A band saw stands on four of these, one under each corner of its welded mild steel base. We need 1,600 a year.

Measure from the base's lower corner. The underside must stand 60 mm above the ground, so that a forklift's forks pass beneath. At each foot an M12 anchor goes into the ground, 30 mm outside the base's front or rear face and 30 mm in from its side face. The nut must stay within reach of a spanner once the base is in place.

Nothing may stick out past the side face. Outside the base nothing may rise above its underside, because a cabinet hangs over one corner.

Saw, fluids and bar weigh up to 760 kg. On an uneven floor two feet may carry it all: 760 x 9.81 / 2 = 3.7 kN on one. Coolant may wet the ground.

The foot has to hold the base 60 mm up, bear 3.7 kN and reach an anchor outside the base. Square tube of 60 x 60 x 6 mm in S235 has that height as bought, and it welds straight to the base.

It is sawn 120 mm long at the bottom and 70 mm at the top. The 70 mm lie under the base, and the 50 mm toe carries the anchor hole. The outer end is cut on a slant, so the top wall stops at the base's face and the nut lies open. With a square end the top wall would cover it.

The hole is 14 mm for an M12 anchor, which leaves 2 mm of play for holes drilled in concrete. It sits 20 mm from the toe's end.

The two side walls under the base carry the weight with 3,700 N / (2 x 6 x 70 mm²) = 4.4 MPa. The foot is painted with the base.

The model, in build123d:

```python
"""Foot. Origin: on the ground, 60 mm straight below the lower edge of the base's front or rear face and 30 mm in from its side face; z points up, and the toe points to -y, away from the base."""

from functools import cache
from build123d import *

FOOT, FOOT_WALL, FOOT_TOE, FOOT_HEEL, ANCHOR_OUT, ANCHOR_D = 60, 6, 50, 70, 30, 14
BOX_TUBE_R = 2  # inside corners
X, Y, Z = Vector(1, 0, 0), Vector(0, 1, 0), Vector(0, 0, 1)
CUT = Mode.SUBTRACT
ON_BASE = (Align.CENTER, Align.CENTER, Align.MIN)


def facing(at, way, x=None):
    """A place whose z axis points along way."""
    way = Vector(way).normalized()
    across = Y if abs(way.X) > 0.9 else X
    return Location(Plane(Vector(at), x_dir=x or across - way * way.dot(across), z_dir=way))


def bosses(d, places, way, length, mode=Mode.ADD):
    with Locations(*[facing(p, way) for p in places]):
        Cylinder(d / 2, length, align=ON_BASE, mode=mode)


def holes(d, places, way, depth):
    bosses(d, places, way, depth, CUT)


def outline(points, plane=Plane.XY):
    """A closed sketch through (u, v) or (u, v, corner radius)."""
    with BuildSketch(plane) as sketch:
        Polygon(*[p[:2] for p in points], align=None)
        for u, v, radius in (p for p in points if len(p) == 3 and p[2]):
            fillet(sketch.vertices().sort_by_distance((u, v, 0))[0], radius)
    return sketch.sketch


def rect(u0, u1, v0, v1, radius=0):
    return [(u0, v0, radius), (u1, v0, radius), (u1, v1, radius), (u0, v1, radius)]


def prism(points, axis, start, end, mode=Mode.ADD):
    """An outline in (y, z), (x, z) or (x, y), extruded along "x", "y" or "z"."""
    plane, way = {"x": (Plane.YZ.offset(start), X), "y": (Plane.XZ.offset(-start), Y), "z": (Plane.XY.offset(start), Z)}[axis]
    extrude(outline(points, plane), end - start, dir=way, mode=mode)


@cache
def make_foot():  # forks or slings pass under the floor between the feet
    with BuildPart() as part:
        prism(rect(-FOOT / 2, FOOT / 2, 0, FOOT, FOOT_WALL + BOX_TUBE_R), "y", -FOOT_TOE, FOOT_HEEL)
        prism(rect(FOOT_WALL - FOOT / 2, FOOT / 2 - FOOT_WALL, FOOT_WALL, FOOT - FOOT_WALL, BOX_TUBE_R), "y", -FOOT_TOE, FOOT_HEEL, CUT)
        prism([(-FOOT_TOE, 0), (0, FOOT), (-FOOT_TOE, FOOT)], "x", -FOOT, FOOT, CUT)  # the mitre bares the anchor hole
        holes(ANCHOR_D, [(0, -ANCHOR_OUT, 0)], Z, FOOT_WALL)
    return part.part


result = make_foot()
```
